- Side of the fork that carries a sewer camera's pan axis; the same piece above and below, 300 a year.
- Datum: where pan and roll axes cross; y rearward, z along the pan axis.
- Fork base: flat joint at z 21.5, outside radius 35.3 round the roll axis; M2.5 threads at x ±22.5, y 32 and 45.5; O-ring 17 × 1.5 at y 38.
- Pan axis: a sealed bearing bush, 32 × 5.5 mm. Beyond it a 28 mm gear at z 27.3 to 29.8, then springs, 16 mm wide, and a shaft to z 32.9.
- Above: a 21 mm idler on a 3 mm pin at y 23.5; a motor at y 38 with 4 mm boss and M1.6 threads at x ±4.5.
- Below: a ribbon with a plug of 7 × 2.9 mm section passes near y 33.
- A 2 mm stop pin runs on radius 19, 130° each way, 18 N.
- A gasketed lid, 28 × 36.5 mm, covers idler and motor screws.
- 1 bar, sewage.

Upper and lower cheek differ only in what they hold, so one shape has the features for both: the motor's seat and idler's pin hole for the drive, and a 9.5 × 3.4 mm slot for the ribbon. I mill it from aluminium 6061 plate.

The large gear's room is cut from the inner face, behind the 32 mm bush seat. Idler and pinion lie in a bay that opens outward under the lid, so the idler can go in last, after the cheek is screwed on. Springs and shaft get a further 17 mm pocket to z 33.1. That leaves a roof of 1.2 mm over the pocket, and only 0.6 mm where the lid's recess overlaps the large gear's room; this spot is to be tested at 1 bar.

Motor boss and idler pin have reamed holes, because they set the gears' distances. The stop is a groove in the inner face, 2.6 mm wide and 2 deep, so it needs no extra piece.

Outside, the crown follows the base's 35.3 mm radius, and the nose is rounded to slide past pipe joints.

The part in FreeCAD (millimetres):

```python
"""Cheek."""

import math

import FreeCAD as App
import Part
from FreeCAD import Vector

PITCH = {1.6: 0.35, 2: 0.4, 2.5: 0.45, 3: 0.5, 4: 0.7, 5: 0.8, 6: 1}  # ISO metric coarse
CLEAR = {1.6: 1.8, 2: 2.2, 2.5: 2.7, 3: 3.4, 4: 4.5, 6: 6.1}  # clearance drills
SUNK_HEAD = 2.24  # ISO 10642: head diameter over thread diameter
LEAD = 0.3  # lead-in of seats and shaft ends
PIN_FIT = 0.02  # holes for m6 dowels are reamed so much under
SOFT_GASKET_GAP = 0.8
FINE_MODULE = 0.5
PINION_TEETH = 18
FORK_R = 35.3
FORK_REAR = 49.5
FORK_GAP = 21.5
CHEEK_HALF, NOSE_R, NOSE_CENTRE = 26.8, 26, (4.6, 10)
CHEEK_SCREWS, CHEEK_SCREW_Z = [(x, y) for x in (-22.5, 22.5) for y in (32, 45.5)], 24.5
LID_W = 28
LID_Y = (10.5, 47)
LID_R = 4
LID_Z = 31.6
LID_SCREWS = [(10.9, 15), (-10.9, 42.5)]
PAN_TEETH = 54
PAN_IDLER_TEETH = 40
PAN_BAY_FLOOR = 26.9
PAN_CEILING = 30.2
PAN_CLUTCH_ROOM = (17, 33.1)
WIRE_SLOT = (9.5, 3.4)
WIRE_SLOT_AT = 5.3
PAN_IDLER_Y = FINE_MODULE * (PAN_TEETH + PAN_IDLER_TEETH) / 2
PAN_MOTOR_Y = PAN_IDLER_Y + FINE_MODULE * (PAN_IDLER_TEETH + PINION_TEETH) / 2
BUSH_D = 32
BUSH_T = 5.5
LID_SEAT = LID_Z - SOFT_GASKET_GAP
PAN_RANGE = 130
STOP_R = 19
MICRO_BOSS = 4  # boss round the shaft, diameter
MICRO_APART = 9  # the two M1.6 threads, centre to centre
N20_SCREW_X = MICRO_APART / 2
MICRO_SEAT = MICRO_BOSS + 0.03  # reamed: the boss sets the gears' distance
UP, DOWN = Vector(0, 0, 1), Vector(0, 0, -1)


def hole(kind, at, way, d, depth, blind=False, pitch=0, mouth=0, mouth_deep=0, cone=0):
    """A hole from `at` along `way`, up or down: its mouth, a 90 degree cone, the hole proper, and the drill's point."""
    steps = [(0, 0)]  # (diameter, depth)
    if mouth_deep:
        steps += [(mouth, 0), (mouth, mouth_deep)]
    elif cone:
        steps += [(cone, 0)]
    if cone:
        steps += [(d, mouth_deep + (cone - d) / 2)]
    else:
        steps += [(d, mouth_deep)]
    steps += [(d, depth)]
    if blind and kind == "tap":
        core, end = round((d - pitch) * 20) / 20, depth + 2 * pitch
        steps += [(core, depth), (core, end), (0, end + 0.3 * core)]
    else:
        steps += [(0, depth + 0.3 * d * (blind and kind in ("drill", "ream")))]
    at = Vector(*at)
    points = [Vector(at.x + width / 2, at.y, at.z + way.z * deep) for width, deep in steps]
    profile = Part.Face(Part.makePolygon(points + points[:1]))
    return profile.revolve(at, UP, 360)


def tapped(at, way, size, depth):
    return hole("tap", at, way, size, depth, blind=True, pitch=PITCH[size])


def drilled(at, way, d, depth, blind=False, **mouth):
    return hole("drill", at, way, d, depth, blind, **mouth)


def reamed(at, way, d, depth, blind=False):
    return hole("ream", at, way, d, depth, blind, cone=d + 2 * LEAD)


def bored(at, way, d, depth):
    """A flat-bottomed H7 seat."""
    return hole("bore", at, way, d, depth, True, cone=d + 2 * LEAD)


def countersunk(at, way, size, depth, sunk):
    head = round(SUNK_HEAD * size * 20 + 1) / 20
    return drilled(at, way, CLEAR[size], depth, mouth=head, mouth_deep=sunk, cone=head)


def rounded_box(width, length, height, r, y, z):
    """A box with rounded upright edges, centred on (0, y) and standing on z."""
    box = Part.makeBox(width, length, height, Vector(-width / 2, y - length / 2, z))
    upright = [e for e in box.Edges if e.BoundBox.XLength < 0.001 and e.BoundBox.YLength < 0.001]
    return box.makeFillet(r, upright)


def gear_bay(z, height):
    """Room for the pan drive's idler and pinion."""
    idler = Part.makeCylinder(FINE_MODULE * (PAN_IDLER_TEETH + 2) / 2 + 0.5, height, Vector(0, PAN_IDLER_Y, z))
    pinion = rounded_box(14, 14, height, 3.2, PAN_MOTOR_Y - 1, z)
    return idler.fuse(pinion).removeSplitter()


def wire_slot(z, height):
    r = WIRE_SLOT[1] / 2
    x, y = WIRE_SLOT[0] / 2 - r, PAN_MOTOR_Y - WIRE_SLOT_AT
    a, b = Vector(-x, y - r, z), Vector(x, y - r, z)
    c, d = Vector(x, y + r, z), Vector(-x, y + r, z)
    outline = Part.Wire([
        Part.LineSegment(a, b).toShape(),
        Part.Arc(b, Vector(x + r, y, z), c).toShape(),
        Part.LineSegment(c, d).toShape(),
        Part.Arc(d, Vector(-x - r, y, z), a).toShape(),
    ])
    return Part.Face(outline).extrude(Vector(0, 0, height))


def polar(r, angle, z=0):
    return Vector(r * math.cos(math.radians(angle)), r * math.sin(math.radians(angle)), z)


def stop_track(z, width, height):
    start, end = -90 - PAN_RANGE - 1, -90 + PAN_RANGE + 1
    inner, outer = STOP_R - width / 2, STOP_R + width / 2
    a, b = polar(outer, start, z), polar(outer, end, z)
    c, d = polar(inner, end, z), polar(inner, start, z)
    outline = Part.Wire([
        Part.Arc(a, polar(outer, -90, z), b).toShape(),
        Part.Arc(b, polar(STOP_R, end, z) + polar(width / 2, end + 90), c).toShape(),
        Part.Arc(c, polar(inner, -90, z), d).toShape(),
        Part.Arc(d, polar(STOP_R, start, z) + polar(width / 2, start - 90), a).toShape(),
    ])
    return Part.Face(outline).extrude(Vector(0, 0, height))


nose_x, nose_z = NOSE_CENTRE
side = math.acos((CHEEK_HALF - nose_x) / NOSE_R)
middle = (side + math.pi / 2) / 2
foot = Vector(CHEEK_HALF, 0, FORK_GAP)
shoulder = Vector(CHEEK_HALF, 0, nose_z + NOSE_R * math.sin(side))
on_arc = Vector(nose_x + NOSE_R * math.cos(middle), 0, nose_z + NOSE_R * math.sin(middle))
crown = Vector(nose_x, 0, nose_z + NOSE_R)
top = Vector(0, 0, nose_z + NOSE_R)
bottom = Vector(0, 0, FORK_GAP)
profile = Part.Wire([
    Part.LineSegment(bottom, foot).toShape(),
    Part.LineSegment(foot, shoulder).toShape(),
    Part.Arc(shoulder, on_arc, crown).toShape(),
    Part.LineSegment(crown, top).toShape(),
    Part.LineSegment(top, bottom).toShape(),
])
nose = Part.Face(profile).revolve(Vector(0, 0, 0), DOWN, 180)
nose = nose.fuse(Part.makeBox(2 * CHEEK_HALF, FORK_REAR, NOSE_R, Vector(-CHEEK_HALF, 0, FORK_GAP))).removeSplitter()

cheek = Part.makeCylinder(FORK_R, 3 * FORK_REAR, Vector(0, 0, -1.5 * FORK_REAR))
cheek = cheek.rotated(Vector(0, 0, 0), Vector(1, 0, 0), 90)
cheek = cheek.common(nose).removeSplitter()
cheek = cheek.cut(rounded_box(LID_W, LID_Y[1] - LID_Y[0], FORK_R - LID_SEAT + 1, LID_R, sum(LID_Y) / 2, LID_SEAT))
cheek = cheek.cut(gear_bay(PAN_BAY_FLOOR, LID_SEAT - PAN_BAY_FLOOR))
cheek = cheek.cut(bored((0, 0, FORK_GAP), UP, BUSH_D, BUSH_T))
cheek = cheek.cut(Part.makeCylinder(FINE_MODULE * (PAN_TEETH + 2) / 2 + 0.5, PAN_CEILING - FORK_GAP, bottom))
cheek = cheek.cut(Part.makeCylinder(PAN_CLUTCH_ROOM[0] / 2, PAN_CLUTCH_ROOM[1] - FORK_GAP, bottom))
floor = PAN_BAY_FLOOR - FORK_GAP
cheek = cheek.cut(wire_slot(FORK_GAP, floor))  # the leads pass here in the lower cheek
cheek = cheek.cut(stop_track(FORK_GAP, 2.6, 2))  # the stop pin runs here
cheek = cheek.cut(reamed((0, PAN_IDLER_Y, PAN_BAY_FLOOR), DOWN, 3 - PIN_FIT, 3.9, blind=True))
cheek = cheek.cut(reamed((0, PAN_MOTOR_Y, FORK_GAP), UP, MICRO_SEAT, floor))
for s in (-1, 1):
    cheek = cheek.cut(drilled((s * N20_SCREW_X, PAN_MOTOR_Y, PAN_BAY_FLOOR), DOWN, CLEAR[1.6], floor,
                              mouth=3.3, mouth_deep=floor - 3.6))
for x, y in CHEEK_SCREWS:
    cheek = cheek.cut(countersunk((x, y, FORK_R - 4), DOWN, 2.5, FORK_R - 4 - FORK_GAP,
                                  sunk=FORK_R - 4 - CHEEK_SCREW_Z))
for x, y in LID_SCREWS:
    cheek = cheek.cut(tapped((x, y, LID_SEAT), DOWN, 2, 4.9))

result = cheek.removeSplitter()
Part.show(result)
```
